A toy robot has a lit window in the front of each foot, and this is the blue window. It sits in a recess whose floor is an oblong of 34.2 x 9.4 mm with its corners cut off by 2.2 mm; the walls open outward by 1 degree, and the root has a 0.4 mm radius. Measured forward from the middle of that floor, the foot's curved skin lies about 7.7 mm out at the centre, 8.4 at the lower edge, 6 at the upper edge and 4 at the ends. Two notches, 5.2 mm wide, cut 0.8 mm into the recess's lower edge at 9 mm either side of the middle, with floors 6.5 mm forward. A round pocket in the recess's floor, 1.4 mm across and 0.6 mm deep, 3.9 mm straight below the middle, leaves room for the vestige of a gate. A 3 mm LED stands 2.7 mm out of the floor's centre. The window may stand up to 2 mm proud of the skin. It is used indoors and kicked into skirting boards. We need 200,000 a year.

The window has to pass light, follow a curved foot and hide a bare LED. I mould it in tinted polystyrene, which is clear and takes cement well; it is brittle, so knocks need testing. It is a hollow cap, open at the back, with a 1.2 mm face and side walls that thicken from 1.1 mm at the back to at most 1.4 at the face, which leaves the LED its room. The outline is 34 x 9.2 mm at the back, 0.1 mm clear all round, and widens forward by 1 degree for draft, as the recess does, so the gap stays 0.1 mm up to the skin.

The face stands 0.6 mm proud of the foot. Eleven upright ribs, 1.6 mm wide at a pitch of 2.6, rise another 0.4 mm and break up the bright spot of the lamp. Two tabs fill the notches and locate the lower edge. They are why the outside widens forward: if it narrowed by 1 degree instead, the wall behind each tab would draw in by 0.11 mm and trap the steel between tab and rim. As it is, the mould's back half forms the outside and draws off freely. The tabs end level with the face, 0.6 mm proud of the foot; if they ended flush with the foot, the wall above them would lean 0.01 mm over the front half's steel. Their backs stay 0.1 mm clear of the notches' floors, so that only the rim seats. A 0.3 mm chamfer round the back clears the radius in the recess, so the rim sits flat on the floor. The pin gate, 0.8 mm across, goes on the back of the rim over the floor's pocket, where its vestige can't lift the window.

The model, in build123d:

```python
"""Toe lens. Forward is -Y and up is +Z. Depths are measured forward from y = 0, the parting between the foot's front and rear halves;
the middle of the recess's floor lies at (0, -33.5, 11.3)."""

import math
from bisect import bisect
from itertools import accumulate
from build123d import *

FRONT = -1
DRAFT = 1
THIN_R = 0.6
FOOT = [(2, -2.8, 40.8, 42.3, 38, 5), (10, -2.7, 40.7, 41.5, 37.7, 5), (16, -2.3, 40.3, 39.5, 36.6, 4.8), (20, -2.4, 39.2, 36, 34.6, 4.6),
        (23.5, -2.2, 37, 29, 30.5, 4.3), (26, 0, 34, 19.5, 23, 4), (27.5, 7, 30, 10, 10, 3.5)]
FOOT_X = 19
TOE_W, TOE_H, TOE_CORNER, TOE_Z = 34, 9.2, 2.2, 11.3
TOE_FLOOR = 33.5  # depth of the recess's floor
TOE_RIBS, TOE_RIB_PITCH = 11, 2.6
TOE_TAB_X, TOE_TAB_W, TOE_TAB_FLOOR = 9, 5, 40
LEAD_IN = 0.3


def arch(z, x0, x1, deep, n, side, past=0.0, spans=14):
    """Half a section at height z: from x0 to x1 on the parting, deep toward side. n: 2 an ellipse, 6 nearly square."""
    middle, half = (x0 + x1) / 2, (x1 - x0) / 2
    lean = min(math.tan(math.radians(1.3 * DRAFT)) * deep, 0.6 * half)
    turns = [k * math.pi / 400 for k in range(401)]
    rise = [abs(math.sin(t)) ** (2 / n) if 0 < k < 400 else 0 for k, t in enumerate(turns)]
    fine = [Vector(middle + (half - lean * r) * math.copysign(abs(math.cos(t)) ** (2 / n), math.cos(t)), side * ((deep + past) * r - past), z) for t, r in zip(turns, rise)]
    run = [0, *accumulate((b - a).length for a, b in zip(fine, fine[1:]))]
    spots = [(bisect(run, s := run[-1] * k / spans) - 1, s) for k in range(1, spans)]
    points = [fine[0], *(fine[i] + (fine[i + 1] - fine[i]) * ((s - run[i]) / (run[i + 1] - run[i])) for i, s in spots), fine[-1]]
    ways = [Vector(-lean, way * side * deep, 0).normalized() * (run[-1] / spans) for way in (1, -1)]
    return Wire([Edge.make_spline(points, ways, parameters=list(range(spans + 1)), scale=False), Edge.make_line(points[-1], points[0])])


def even(rows):
    """Rows at even steps, each with its rates of change, on curves that pass through the given ones without overshoot."""
    steps = [math.hypot(b[0] - a[0], max(abs(v - u) for u, v in zip(a[1:4], b[1:4]))) for a, b in zip(rows, rows[1:])]
    rates = [[(v - u) / h for u, v in zip(a, b)] for a, b, h in zip(rows, rows[1:], steps)]
    slopes = [rates[0], *([2 * p * q / (p + q) if p * q > 0 else 0 for p, q in zip(a, b)] for a, b in zip(rates, rates[1:])), rates[-1]]
    count = 2 * len(rows) - 1
    for i in range(count):
        s, k = i * sum(steps) / (count - 1), 0
        while k < len(steps) - 1 and s > steps[k]:
            s, k = s - steps[k], k + 1
        t, h = s / steps[k], steps[k]
        ends = list(zip(rows[k], rows[k + 1], slopes[k], slopes[k + 1]))
        yield ([(1 + 2 * t) * (1 - t) ** 2 * a + t * (1 - t) ** 2 * h * p + t * t * (3 - 2 * t) * b + t * t * (t - 1) * h * q for a, b, p, q in ends],
               [6 * t * (1 - t) * (b - a) / h + (1 - t) * (1 - 3 * t) * p + t * (3 * t - 2) * q for a, b, p, q in ends])


def body(rows, side, grow=0.0):
    """The half of a sculpted body on that side, lofted along z. grow: its skin moved out, or in for the room inside it."""
    sections = []
    for (z, x0, x1, deep, n), rate in even([(*r[:3], r[3 if side < 0 else 4], r[5]) for r in rows]):
        slopes = [-rate[1] / rate[0], rate[2] / rate[0], rate[3] / rate[0]]
        mean = sum(slopes) / 3
        shift = -grow * mean / math.hypot(1, mean)
        left, right, out = (s * shift + grow * math.hypot(1, s) for s in slopes)
        sections.append(arch(z + shift, x0 - left, x1 + right, deep + out, n, side, 0.3 * (grow < -1), 22 if rows[0][5] > 4 else 14))
    return Solid.make_loft(sections)


def flipped(points):
    return [(-p[0], *p[1:]) for p in points[::-1]]


def whole(points):
    """An outline from its right half."""
    return points + flipped([p for p in points if p[0]])


def frame(x0, x1, z0, z1):
    return [(x0, z0), (x1, z0), (x1, z1), (x0, z1)]


def spread(points, grow):
    """The points (x, z) of an outline, moved out by grow."""
    spots = [Vector(p[0], 0, p[1]) for p in points]
    legs = [(b - a).normalized() for a, b in zip(spots, spots[1:] + spots[:1])]
    way = math.copysign(1, sum(a.X * b.Z - b.X * a.Z for a, b in zip(spots, spots[1:] + spots[:1])))
    return [p + Vector(a.Z + b.Z, 0, -a.X - b.X) * (way * grow / (1 + a.dot(b))) for p, a, b in zip(spots, legs[-1:] + legs, legs)]


def joined(points, spots):
    """A closed wire through spots: straight from corner to corner, smooth through the points between."""
    corners = [k for k, p in enumerate(points) if len(p) == 2]
    strokes = [(spots + spots)[a:b + 1] for a, b in zip(corners, corners[1:] + [corners[0] + len(spots)])]
    runs = [[0, *accumulate(math.dist(p[:2], q[:2]) for p, q in zip((points + points)[a:b], (points + points)[a + 1:]))] for a, b in zip(corners, corners[1:] + [corners[0] + len(spots)])]
    return Wire([Edge.make_line(*s) if len(s) == 2 else Edge.make_spline(s, parameters=run) for s, run in zip(strokes, runs)])


def outline(points, y=0.0, grow=0.0):
    return joined(points, [p + Vector(0, y, 0) for p in spread(points, grow)])


def prism(points, side, start=-1.0, end=48.0, true=0.0, draft=DRAFT, grow=0.0):
    """An outline drawn out toward side, from depth start to end. It is true to size at depth true, and narrows outward by draft."""
    return Solid.make_loft([outline(points, side * d, grow - (d - true) * math.tan(math.radians(draft))) for d in (start, end)], ruled=True)


def recess(points, side, floor, end=48.0, grow=0.0):
    """An outline that is true at depth floor and widens outward: a pocket from outside, or a pad from inside."""
    return prism(points, side, floor, end, floor, -DRAFT, grow)


def rounded(shape, radius, axis):
    """A block or drum with all its edges rounded but those of its base, from which axis points away."""
    return shape.fillet(radius, shape.edges() - shape.faces().sort_by(axis)[0].edges())


def toe_outline(x=0):
    half = [(TOE_W / 2 - TOE_CORNER, -TOE_H / 2), (TOE_W / 2, TOE_CORNER - TOE_H / 2), (TOE_W / 2, TOE_H / 2 - TOE_CORNER), (TOE_W / 2 - TOE_CORNER, TOE_H / 2)]
    return [(x + u, TOE_Z + v) for u, v in whole(half)]


def toe_tabs(x, grow=0.0, floor=TOE_TAB_FLOOR):
    low = TOE_Z - TOE_H / 2
    return [recess(frame(u - TOE_TAB_W / 2, u + TOE_TAB_W / 2, low - 0.9, low + 1), FRONT, floor, grow=grow) for u in (x - TOE_TAB_X, x + TOE_TAB_X)]


foot = {grow: Pos(-FOOT_X, 0, 0) * body(FOOT, FRONT, grow) for grow in (-0.6, 0.6, 1.0)}
half = TOE_H / 2 - 1.3
ribs = [frame(x - 0.8, x + 0.8, TOE_Z - half, TOE_Z + half) for x in (TOE_RIB_PITCH * (k - (TOE_RIBS - 1) / 2) for k in range(TOE_RIBS))]
with BuildPart() as lens:
    # It widens forward like its recess, so that the mould's back half draws off past the tabs; their backs stay 0.1 clear of the notches' floors
    add(foot[0.6] & (recess(toe_outline(), FRONT, TOE_FLOOR) + toe_tabs(0, floor=TOE_TAB_FLOOR + 0.1)))
    chamfer(faces().sort_by(Axis.Y)[-1].edges(), LEAD_IN)  # clears the radius in its recess
    add([foot[1.0] & prism(points, FRONT, 36, 44, true=41, draft=3) for points in ribs])
    add(rounded(foot[-0.6] & prism(toe_outline(), FRONT, TOE_FLOOR - 1, true=TOE_FLOOR, grow=-1.1), THIN_R, -Axis.Y), mode=Mode.SUBTRACT)

result = lens.part
```
